- Seals a 7 mm round lead where it leaves a motor's cap under a screwed cover.
- Datum: centre of the wire hole in the cap's flat; f runs forward along the lead, whose axis lies in the flat.
- Below the flat, the cap has a half-round bed of 4.6 mm radius; above it, the cover has a hood of the same inner radius.
- The cover's rim is 1.4 mm wide, 12 mm across outside and round behind the hole. It runs forward to f = 10.5 and stops 0.85 mm above the flat.
- A lip on the cover at f = 10.5 takes the lead's pull through this piece; a 9 mm head on the lead pushes from behind, at f = 5.5.
- Hose jets and oily coolant mist; about 100 °C at worst.
- 30,000 a year.

Two leak paths need closing: round the lead, and under the cover's rim. I join both seals in one piece, so there is no gap between them and nothing to lose at assembly.

The bush is 5 mm long and fills the space between the lead's head and the cover's lip, so a pull passes straight through it. Its bore is the lead's own 7 mm. Outside it is 9.6 mm, 0.2 mm a side more than the bed and hood allow, and closing the cover presses its 1.3 mm wall onto the lead.

The gasket follows the rim as a U, 1.4 mm wide and 1.1 mm thick; the rim takes 0.25 mm of that. It is open in front, where the bush closes the way.

Pressed nitrile stands the oily mist. At 100 °C it is near its limit, so the first motors' heat run should include it.

The part in CadQuery (millimetres):

```python
"""Signal grommet. A bush round the lead, and a gasket under the hood's rim.

The origin is the brief's datum; y is up from the flat, and f runs along -z.
"""

import cadquery as cq

HOOD_R = 6
HOOD_WALL = 1.4
SQUEEZE = 0.2
PEDESTAL_AT = 137.5
SIGNAL_WELL_AT = 148
SIGNAL_LEAD_D = 7
SIGNAL_GRIP_L = 5
GASKET_T = 1.1


def level(y):
    """The plane at height y, seen from above: its x is the piece's x, its y the piece's -z."""
    return cq.Plane(origin=(0, y, 0), xDir=(1, 0, 0), normal=(0, 1, 0))


SIGNAL_HOOD_L = SIGNAL_WELL_AT - PEDESTAL_AT


def hood_plan(r):
    """What the cover's hood covers of the cap's flat, out to that radius."""
    return (
        cq.Workplane(level(0))
        .moveTo(-r, SIGNAL_HOOD_L)
        .lineTo(-r, 0)
        .threePointArc((0, -r), (r, 0))
        .lineTo(r, SIGNAL_HOOD_L)
        .close()
    )


gasket = hood_plan(HOOD_R).extrude(GASKET_T).cut(hood_plan(HOOD_R - HOOD_WALL).extrude(GASKET_T))

bush = (
    cq.Workplane("XY", origin=(0, 0, -SIGNAL_HOOD_L))
    .circle(HOOD_R - HOOD_WALL + SQUEEZE)
    .circle(SIGNAL_LEAD_D / 2)
    .extrude(SIGNAL_GRIP_L)
)

grommet = gasket.union(bush)

result = grommet
```
